This is the last gear of a waterproof micro servo, which drives the user's horn with 0.54 N·m at stall while 54 N pulls sideways at its tip. With z = 0 at its underside, which rests on the end of another gear, it meshes at 6.0 mm centres with a hard 10-tooth pinion (module 0.28, 20°, shift +0.45, teeth from z = −0.3 to 2.8) at a ratio of 3.3; it runs in a Ø5.2 bush from 4.05 to 5.35 that also stops its rise, and in a 5 × 0.7 O-ring in a Ø6.36 seat up to 6.25, and from 6.7 to 10.2 its 25-tooth Ø4.9 spline, with an M2 centre thread, stands outside. A Ø1.58 shaft is pressed in from below, and a track between radii 3.5 and 5 mm, z = 3.05 to 4.2, with ends at ±115° from the side away from the pinion, must stop it at ±95°; the spline gets wet, and 50,000 are made a year.

Teeth, stop, journal and spline share one piece, so no joint carries the stall torque. Metal injection moulding forms them together at this volume. Stainless 420 can be hardened for the teeth and stands a wet spline.

- **Teeth:** 33 of module 0.28, shifted −0.52 to suit the centres, 2.7 mm wide. They carry 0.54 N·m/4.6 mm = 117 N.
- **Stop:** a lug 40° wide turns ±95° between ends at ±115°. It fills a sector that never meets the pinion.
- **Shoulder:** Ø6.2, ending at 3.9 mm, 0.15 mm below the bush.
- **Journal:** ground to Ø5.18. A short cone leads the O-ring on to it.
- **Bores:** the shaft's socket is Ø1.565, for a press fit. The M2 hole is blind, and 1.3 mm of steel between the two keeps water out.

CAD program (build123d, mm):

```python
"""Output gear. Gear, stop lug, journal and spline in one piece; the origin lies in the gear's underside.
DECK_Z, SHOULDER_Z, JOURNAL_TOP, SPLINE_TOP, the gears' z and the z of spline() count from the base of the servo's case, 19.8 below it."""

import math
from collections import namedtuple
from build123d import *

DRAFT = 0.5
LEAD_IN = 0.2  # chamfer at the mouth of seats
DRILL_POINT = 0.3  # in diameters: the cone at the end of a blind hole
DECK_Z = 15.9
Gear = namedtuple("Gear", "teeth module shift thin z h")
PRESSURE_ANGLE = 20
RUN_PLAY = 0.02
HUB_PRESS = 0.015  # the motor pinion and the output gear on their shafts: these fits carry torque
WHEEL_GAP = 0.3
TIP_CUT, DEDENDUM = 0.06, 1.3  # in modules: the pinions' shortened tips, and the depth of a fully rounded root
SHIM_T = 0.2
WHEEL_1 = Gear(50, 0.18, -0.45, 0.03, DECK_Z + SHIM_T, 0.6)
WHEEL_2 = Gear(48, 0.2, -0.5, 0.03, WHEEL_1.z + WHEEL_1.h + WHEEL_GAP, 0.8)
WHEEL_3 = Gear(47, 0.2, -0.55, 0.03, WHEEL_2.z + WHEEL_2.h + WHEEL_GAP, 1.4)
OUTPUT = Gear(33, 0.28, -0.52, 0.02, WHEEL_3.z + WHEEL_3.h + WHEEL_GAP, 2.7)
SENSOR_BORE = 1.6
SENSOR_GRIP = 3
SENSOR_D = SENSOR_BORE - RUN_PLAY
SPLINE_TEETH, SPLINE_D, SPLINE_ROOT, SPLINE_LAND, SPLINE_TOP, SPLINE_CHAMFER = 25, 4.9, 4.35, 0.18, 30, 0.4
HORN_THREAD, HORN_PITCH, HORN_SINK = 2, 0.4, 2.5
HORN_THREAD_L, HORN_DRILL_L = 4, 5
SHOULDER_D = 6.2
SHOULDER_H = 1.2
LUG_R = 4.88
LUG_ANGLE = 20
SHOULDER_Z = OUTPUT.z + OUTPUT.h + SHOULDER_H
UPPER_BORE = 5.2
JOURNAL_D, JOURNAL_TOP, JOURNAL_LEAD = UPPER_BORE - RUN_PLAY, 26.3, 0.4
UP = (Align.CENTER, Align.CENTER, Align.MIN)


def level(z):
    return Plane.XY.offset(z)


def polar(r, degrees):
    return r * math.cos(math.radians(degrees)), r * math.sin(math.radians(degrees))


def lean(height):
    """How far a drafted wall moves in over a height."""
    return height * math.tan(math.radians(DRAFT))


def sector(radius, half_angle):
    """A slice of a disc, even about +x."""
    with BuildSketch() as outline:
        with BuildLine():
            Polyline(polar(radius, half_angle), (0, 0), polar(radius, -half_angle))
            ThreePointArc(polar(radius, -half_angle), (radius, 0), polar(radius, half_angle))
        make_face()
    return outline.sketch


def tip_d(gear):
    return gear.module * (gear.teeth + 2 + 2 * gear.shift - (2 * TIP_CUT if gear.shift > 0 else 0))


def root_d(gear):
    return gear.module * (gear.teeth - 2 * DEDENDUM + 2 * gear.shift)


def pressure_at(gear, r):
    """The involute's pressure angle at radius r, in radians; under the base circle the flank is radial."""
    return math.acos(min(gear.module * gear.teeth / 2 * math.cos(math.radians(PRESSURE_ANGLE)) / r, 1))


def half_tooth(gear, r):
    """Half the angle that an involute tooth takes at radius r."""
    pressure, here = math.radians(PRESSURE_ANGLE), pressure_at(gear, r)
    thickness = gear.module * (math.pi / 2 + 2 * gear.shift * math.tan(pressure)) - gear.thin
    return math.degrees(thickness / (gear.module * gear.teeth) + math.tan(pressure) - pressure - math.tan(here) + here)


def foot_r(gear):
    """Where the flank ends, so that one arc touches both flanks of a gap and the root circle."""
    low, high = root_d(gear) / 2, tip_d(gear) / 2
    for _ in range(30):
        r = (low + high) / 2
        gap = math.radians(180 / gear.teeth - half_tooth(gear, r))
        slope = gap + pressure_at(gear, r)
        floor = r * math.cos(gap) - r * math.sin(gap) * (1 - math.sin(slope)) / math.cos(slope)
        low, high = (r, high) if floor < root_d(gear) / 2 else (low, r)
    return r


def teeth(gear):
    """A gear's outline with a tooth on +x; the roots are fully rounded."""
    root, foot, tip, pitch = root_d(gear) / 2, foot_r(gear), tip_d(gear) / 2, 360 / gear.teeth
    radii = [foot + (tip - foot) * (k / 4) ** 1.5 for k in range(5)]
    edges = []
    for k in range(gear.teeth):
        rising, falling = ([Vector(*polar(r, k * pitch + side * half_tooth(gear, r))) for r in radii] for side in (-1, 1))
        following = polar(foot, (k + 1) * pitch - half_tooth(gear, foot))
        edges += [Edge.make_spline(rising),
                  Edge.make_three_point_arc(rising[-1], polar(tip, k * pitch), falling[-1]),
                  Edge.make_spline(falling[::-1]),
                  Edge.make_three_point_arc(falling[0], polar(root, (k + 0.5) * pitch), following)]
    return Face(Wire(edges))


def spline(z, grip=0.0):
    """The serration of the output at height z; it tapers by its draft, and a horn's socket is smaller by its grip."""
    less = 0.01 + 2 * lean(z - JOURNAL_TOP) + grip
    pitch, tip, root = 360 / SPLINE_TEETH, (SPLINE_D - less) / 2, (SPLINE_ROOT - less) / 2
    land, floor = math.degrees(SPLINE_LAND / SPLINE_D), math.degrees(SPLINE_LAND / 2 / SPLINE_ROOT)
    tooth = ((root, floor - pitch / 2), (tip, -land), (tip, land), (root, pitch / 2 - floor))
    with BuildSketch() as outline:
        Polygon(*[polar(r, k * pitch + a) for k in range(SPLINE_TEETH) for r, a in tooth], align=None)
    return outline.sketch


def turned(*points):
    """A half section (radius, z) to revolve about z."""
    with BuildSketch(Plane.XZ) as section:
        Polygon(*points, align=None)
    return section.sketch


def seat(x, d, mouth, floor, lead=LEAD_IN):
    """A round seat on the centre line, from its chamfered mouth to its floor."""
    step = math.copysign(lead, floor - mouth)
    with BuildPart() as hole:
        revolve(turned((0, mouth), (d / 2 + lead / 2, mouth), (d / 2, mouth + step), (d / 2, floor), (0, floor)), Axis.Z)
    return Pos(x, 0) * hole.part


def drill_for(ream):
    """The stock drill that leaves a reamer about 0.1."""
    return round(math.floor((ream - 0.07) / 0.05 + 0.01) * 0.05, 2)


def reamed(x, d, mouth, floor):
    """A blind reamed seat on the centre line, with its drill's point beyond the floor."""
    r, way = drill_for(d) / 2, math.copysign(1, floor - mouth)
    with BuildPart() as hole:
        add(seat(0, d, mouth, floor))
        revolve(turned((0, floor), (r, floor), (0, floor + way * 2 * r * DRILL_POINT)), Axis.Z)
    return Pos(x, 0) * hole.part


shoulder, journal, top = (z - OUTPUT.z for z in (SHOULDER_Z, JOURNAL_TOP, SPLINE_TOP))
with BuildPart() as gear:
    # Teeth, the thrust shoulder, and the stop lug in the sector that never meshes
    extrude(teeth(OUTPUT), OUTPUT.h)
    Cylinder(SHOULDER_D / 2, shoulder, align=UP)
    extrude(sector(LUG_R, LUG_ANGLE), shoulder, dir=(0, 0, 1))
    # Journal for the upper bush and the O-ring, which a 20 degree cone leads on to it
    r = JOURNAL_D / 2
    revolve(turned((0, 0), (r, 0), (r, journal - JOURNAL_LEAD), (SPLINE_D / 2, journal), (0, journal)), Axis.Z)
    with BuildPart():
        loft([level(z - OUTPUT.z) * spline(z) for z in (JOURNAL_TOP, SPLINE_TOP)], ruled=True)
        revolve(turned((0, 0), (SPLINE_D / 2, 0), (SPLINE_D / 2, top - SPLINE_CHAMFER), (SPLINE_ROOT / 2 - 0.06, top), (0, top)), Axis.Z, mode=Mode.INTERSECT)
    # M2 for the horn screw; the hole is blind, so that no water passes
    drill, sink = (HORN_THREAD - HORN_PITCH) / 2, HORN_SINK / 2
    revolve(turned((0, top), (sink, top), (HORN_THREAD / 2, top - sink + HORN_THREAD / 2), (HORN_THREAD / 2, top - HORN_THREAD_L), (drill, top - HORN_THREAD_L),
                   (drill, top - HORN_DRILL_L), (0, top - HORN_DRILL_L - 2 * drill * DRILL_POINT)), Axis.Z, mode=Mode.SUBTRACT)
    # The sensor shaft is pressed in from below
    add(reamed(0, SENSOR_D - HUB_PRESS, 0, SENSOR_GRIP), mode=Mode.SUBTRACT)

result = gear.part
```
